In a robot vacuum, dirt passes from the brush housing into a removable bin through two facing openings, each 120 x 16 mm with 3 mm corners. This part seals the joint against 500 Pa of suction. It stays on the housing, where only 3 mm of flat face is left above the opening. The bin's face is flat and parallel, and comes in square to it. The gap is 2.5 mm with the bin pushed fully home and 3.0 mm when the bin rests back on its latch. Sealing must hold at both, with dust about, and should add no more than 5 N to closing the bin. The product needs 60,000 a year.

The gap varies by 0.5 mm, and a solid strip squeezed that much along 270 mm would push the bin hard. A thin lip bends instead. I mould it in EPDM, which keeps its spring over years of bending.

The base is a flat frame 3 mm wide, all that the housing has room for, with the 120 x 16 mm opening clear inside it. It is glued to the housing with a cyanoacrylate that suits EPDM. From its outer edge a 0.8 mm lip flares outward at 34° and stands 3.7 mm high when free. The bin bends it back by 1.2 mm when fully home and still by 0.7 mm on the latch. I estimate about 2 N for this, to be tested.

The lip flares away from the opening, so the outside air, at the higher pressure, presses it against the bin. More suction seals it tighter.

The model, in build123d:

```python
"""Mouth gasket. Lip seal, drawn free: the bin bends its flared lip back with about 2 N, and the suction draws it tighter."""

import math
from build123d import *

DRAFT = 0.6
MOUTH_HALF, MOUTH_LOW, MOUTH_HIGH = 60, 32, 48
GASKET_LAND, GASKET_FLARE, GASKET_RISE, GASKET_LIP = 3, 7.4, 3, 0.8     # the bin bends the lip back by 0.7 on its latch, by 1.2 pushed right home


def sin(a):
    return math.sin(math.radians(a))


def cos(a):
    return math.cos(math.radians(a))


def rect(x0, x1, y0, y1, r=0):
    with BuildSketch() as s:
        with Locations(((x0 + x1) / 2, (y0 + y1) / 2)):
            RectangleRounded(abs(x1 - x0), abs(y1 - y0), r) if r else Rectangle(abs(x1 - x0), abs(y1 - y0))
    return s.sketch


def prisms(outline, a, b, taper=DRAFT, plane=Plane.XY):
    """The outline at level a, drawn to level b; it narrows by the taper on the way."""
    start, way = plane.offset(a), plane.z_dir * math.copysign(1, b - a)
    solids = [Solid.extrude(start * face, way * abs(b - a)) for face in outline.faces()]
    sides = lambda s: [f for f in s.faces() if abs(f.normal_at().dot(way)) < 0.5]
    return [s.draft(sides(s), Plane(start.origin, z_dir=way), taper) for s in solids] if taper else solids


def sink(outline, a, b, taper=DRAFT, plane=Plane.XY):
    """Pocket from its mouth at a to its floor at b."""
    add(prisms(outline, a, b, taper, plane), mode=Mode.SUBTRACT)


def pierce(outline, a, b, plane=Plane.XY):
    sink(outline, a, b, 0, plane)


def mouth_outline(grow=0):
    half = (MOUTH_HIGH - MOUTH_LOW) / 2
    return rect(-MOUTH_HALF - grow, MOUTH_HALF + grow, -half - grow, half + grow, 3 + grow)


slope = math.degrees(math.atan2(GASKET_RISE, GASKET_FLARE - GASKET_LAND))
tip = (GASKET_FLARE - GASKET_LIP * sin(slope), GASKET_RISE + GASKET_LIP * cos(slope))
root = GASKET_LAND - GASKET_LIP * math.tan(math.radians(slope / 2))
with BuildPart() as p:
    for mode, levels in ((Mode.ADD, [(GASKET_LAND, 0), (GASKET_FLARE, GASKET_RISE), tip]), (Mode.SUBTRACT, [(root, GASKET_LIP), tip])):
        for grow, z in levels:
            with BuildSketch(Plane.XY.offset(z)):
                add(mouth_outline(grow))
        loft(ruled=True, mode=mode)
    pierce(mouth_outline(), 0, GASKET_LIP)

result = p.part
```
